A small electronics box has to hang at the right of a microscope's nosepiece, and this part holds it there. Measure sideways from the optical axis, up from the underside of the nosepiece plate, and forward from that plate's front face. The face is upright and 18 mm high, and runs from 32 mm left to 32 mm right; it may be drilled and tapped. The box's end wall is 4 mm thick and stands 76 mm to the right. It reaches from 7 below to 31 above, and from 20 behind to 16 in front. The box weighs about 0.3 kg. Pulling out its plug puts 20 N backward on it, 140 mm from the axis. Stay below 41 mm up, where a housing begins, and within 20 mm forward. People will see it from the front. Order size: 150 a year.

The plug's pull bends the part most where it leaves the plate: 20 N x 108 mm = 2,160 N mm. The bar is 37 high and 16 thick there and sees 1.4 MPa, so strength doesn't set its size. The neighbours do: it is as high as the box's end wall, and its front lies flush with the box.

I mill it from 6061 as one flat outline, 106 mm long, and anodise it. It overlaps the plate by 62 mm. Two M3 screws, 36 mm apart, go through it into the plate's face. Their heads are sunk 6 mm, which leaves 10 mm of metal under them. The screw farther from the box takes about 48 N of the pull.

The right end has two M3 threads, 10 mm apart, for screws from inside the box. The underside slopes up along the plate, and two more M3 threads lie in the top.

The model, in CadQuery:

```python
"""Drive beam. x is forward, y to the right of the optical axis, z up; the plate's front face is at x = 37, its underside at z = 276."""

import cadquery as cq

PITCH = {2: 0.4, 2.5: 0.45, 3: 0.5, 4: 0.7, 5: 0.8, 6: 1.0}
CLEARANCE = {2: 2.4, 2.5: 2.9, 3: 3.4, 4: 4.5, 5: 5.5, 6: 6.6}
COUNTERBORE = {2.5: 5, 3: 6.5, 4: 8, 5: 10}
UP = (0, 0, 1)
RIGHT = (0, 1, 0)

BEAM_X, BEAM_Y, BEAM_TOP = (37, 53), (-30, 76), 307
BEAM_TOP_SCREWS = [(sum(BEAM_X) / 2, y, BEAM_TOP) for y in (12, 21)]
BEAM_SCREWS = [(y, 287) for y in (-12, 24)]
DRIVE_BOX = (17, 53, 76, 170, 269, BEAM_TOP)
DRIVE_BOX_SCREWS = [(44, BEAM_Y[1], z) for z in (284, 294)]


def tapped(body, places, way, size, depth):
    """A blind thread at each place, opening along way; it is drilled two pitches deeper."""
    core, floor = size - PITCH[size], depth + 2 * PITCH[size]
    cutter = (
        cq.Workplane("XZ")
        .polyline([
            (0, 0),
            (size / 2, 0),
            (size / 2, -depth),
            (core / 2, -depth),
            (core / 2, -floor),
            (0, -floor - 0.3 * core),
        ])
        .close()
        .revolve(360, (0, 0), (0, 1))
        .val()
    )
    for place in places:
        body = body.cut(cq.Workplane(obj=cutter.moved(cq.Plane(origin=place, normal=way).location)))
    return body


def make_drive_beam():
    left, right = BEAM_Y
    back, front = BEAM_X
    piece = (
        cq.Workplane("YZ", origin=(back, 0, 0))
        .polyline([
            (left, 279),
            (left + 20, 281),
            (36, DRIVE_BOX[4]),
            (right, DRIVE_BOX[4]),
            (right, BEAM_TOP),
            (left, BEAM_TOP),
        ])
        .close()
        .extrude(front - back)
    )
    piece = piece.edges("|X and <Y").fillet(1)
    piece = piece.edges(cq.selectors.NearestToPointSelector((sum(BEAM_X) / 2, 36, DRIVE_BOX[4]))).fillet(3)
    piece = (
        piece.copyWorkplane(cq.Workplane("YZ", origin=(front, 0, 0)))
        .pushPoints(BEAM_SCREWS)
        .cboreHole(CLEARANCE[3], COUNTERBORE[3], 6)
    )
    piece = tapped(piece, DRIVE_BOX_SCREWS, RIGHT, 3, 7.5)
    piece = tapped(piece, BEAM_TOP_SCREWS, UP, 3, 7.5)
    return piece


result = make_drive_beam()
```
